The left foot of a biped robot stands on smooth tables and holds the ankle servo. Origin: on the floor under the ankle axis, where the hip axis meets it; x outward, y back.

The servo's shaft points back at x 0, z 16.5. Its case is 40 x 20 mm, centred at x 10, with the bottom plate at y -10.5. The flange is 54 long, its front face at y 16.5, with holes on 48 x 10. Its tapping screws reach 8.5 mm past that face. The servo is lowered in from above. Its lead leaves the inner end of the case at z 16.5, through a grommet that reaches x -13 and lies at y -8.5 to -4.5.

The leg's straps run at y -23.2 to -18.2 and 32.5 to 37.5, with ends rounded to 10 mm about the ankle axis. The front one turns on a brass sleeve that an M3 screw clamps to the foot at y -16; the screw reaches y -12.

The right foot's axis is at x -50, and the feet pass each other in turns. Standing, the robot's weight, 6.6 N, acts at x -25, y 10, and moves outward as it leans. The ankle gives up to 0.54 N m. Fifty a year.

The servo's flange reaches x -17, so the sole's inner edge lies at -18, which leaves 14 mm to the other foot. Outward it runs to 50, to stay under the weight as the robot leans. From y -27 to 51 its middle is at 12, close to where the weight acts. The inner toe and heel corners are clipped for turns, the heel more.

The sole is a pan, 3.6 mm thick with a rim 6 mm high. The leg's ends come down to 6.5 mm, so they pass the rim by 0.5.

Two posts, 18.5 mm deep, take the flange screws. A bed between them lies 0.3 mm under the case. In front, a 5.1 mm cheek holds an M3 insert for the sleeve's screw and stands 0.4 mm clear of the servo.

I print it in PLA, sole down. The walking surface comes out flat, and posts and cheek rise without supports.

The part in CadQuery (millimetres):

```python
"""Left foot. The sole is z = 0, with x = 0 under the ankle axis."""

import cadquery as cq

PLAY = 0.3  # margin for picking the post edges beside the servo
LEAD_IN = 0.4
SEAM = 0.3  # chamfer at the front mouth of the insert's hole
INSERT_D = 4.0
PILOT_D = 2.3
SERVO_L = 40.0
SERVO_W = 20.0
SHAFT_OFFSET = 10.0  # shaft to the middle of the case
FLANGE_Z = 27.0
FLANGE_PITCH = (48.0, 10.0)
WINDOW_L, WINDOW_W = SERVO_L + 0.6, SERVO_W + 0.6
ANKLE_H = 16.5
ANKLE_SERVO_Y = -10.5  # its bottom plate, which faces forward
SOLE_IN, SOLE_OUT, SOLE_FRONT, SOLE_BACK, SOLE_CLIP = -18.0, 50.0, -27.0, 51.0, 11.0
HEEL_CLIP = 26.0  # along the inner edge; the heel passes the other foot in a turn
SOLE_T, SOLE_RIM_H, SOLE_RIM_W = 3.6, 6.0, 3.0
DIMPLE_D, DIMPLE_H, DIMPLE_INSET = 7.0, 0.6, 8.5
POST_FRONT, POST_BACK, POST_OUT, POST_H = -2.0, ANKLE_SERVO_Y + FLANGE_Z, 38.5, 26.6
CHEEK_FRONT, CHEEK_BACK, CHEEK_OUT = -16.0, ANKLE_SERVO_Y - 0.4, 10.4  # the wall that carries the pivot


def grid(pitch, middle=(0, 0)):
    """The four corners of a hole pattern."""
    return [(middle[0] + i * pitch[0] / 2, middle[1] + j * pitch[1] / 2) for i in (-1, 1) for j in (-1, 1)]


FLANGE_HOLES = grid(FLANGE_PITCH, (SHAFT_OFFSET, 0))
ANKLE_HOLES = [(x, ANKLE_H + z) for x, z in FLANGE_HOLES]


def facing_front(y):
    """A workplane across the robot at y, with x to its left and z up; it extrudes forward."""
    return cq.Workplane("XZ", origin=(0, y, 0))


def block(x0, x1, y0, y1, top):
    """A block that stands on the sole's floor."""
    return cq.Workplane(origin=(x0, y0, SOLE_T)).box(x1 - x0, y1 - y0, top - SOLE_T, centered=False)


near, far = SHAFT_OFFSET - WINDOW_L / 2, SHAFT_OFFSET + WINDOW_L / 2
sole = [(SOLE_IN + SOLE_CLIP, SOLE_FRONT), (SOLE_OUT, SOLE_FRONT), (SOLE_OUT, SOLE_BACK),
        (SOLE_IN + SOLE_CLIP, SOLE_BACK), (SOLE_IN, SOLE_BACK - HEEL_CLIP), (SOLE_IN, SOLE_FRONT + SOLE_CLIP)]
foot = cq.Workplane().polyline(sole).close().extrude(SOLE_RIM_H).faces("<Z").edges().chamfer(LEAD_IN)
foot = foot.cut(
    cq.Workplane(origin=(0, 0, SOLE_T))
    .polyline(sole).close()
    .offset2D(-SOLE_RIM_W, "intersection")
    .extrude(SOLE_RIM_H)
)
foot = foot.cut(
    cq.Workplane(origin=(SOLE_OUT - DIMPLE_INSET, SOLE_FRONT + DIMPLE_INSET, SOLE_T))
    .circle(DIMPLE_D / 2)
    .extrude(-DIMPLE_H)
)
# Bed under the servo
foot = foot.union(block(near, far, POST_FRONT, POST_BACK, ANKLE_H - WINDOW_W / 2))
# Two posts for a standard servo's flange, and the cheek for the pivot
foot = (
    foot.union(block(SOLE_IN, near, POST_FRONT, POST_BACK, POST_H))
    .union(block(far, POST_OUT, POST_FRONT, POST_BACK, POST_H))
    .union(block(SOLE_IN, CHEEK_OUT, CHEEK_FRONT, CHEEK_BACK, POST_H))
)
foot = (
    foot.edges("|Y")
    .edges(cq.selectors.BoxSelector((near - PLAY, 0, POST_H - PLAY), (far + PLAY, POST_BACK, POST_H + PLAY)))
    .chamfer(LEAD_IN)
)
foot = foot.cut(
    facing_front(POST_BACK).pushPoints(ANKLE_HOLES).circle(PILOT_D / 2).extrude(POST_BACK - CHEEK_FRONT)
)
foot = foot.cut(
    facing_front(CHEEK_BACK).center(0, ANKLE_H).circle(INSERT_D / 2).extrude(CHEEK_BACK - CHEEK_FRONT)
)
foot = (
    foot.edges("%CIRCLE")
    .edges(cq.selectors.NearestToPointSelector((0, CHEEK_FRONT, ANKLE_H)))
    .chamfer(SEAM)
)

result = foot
```
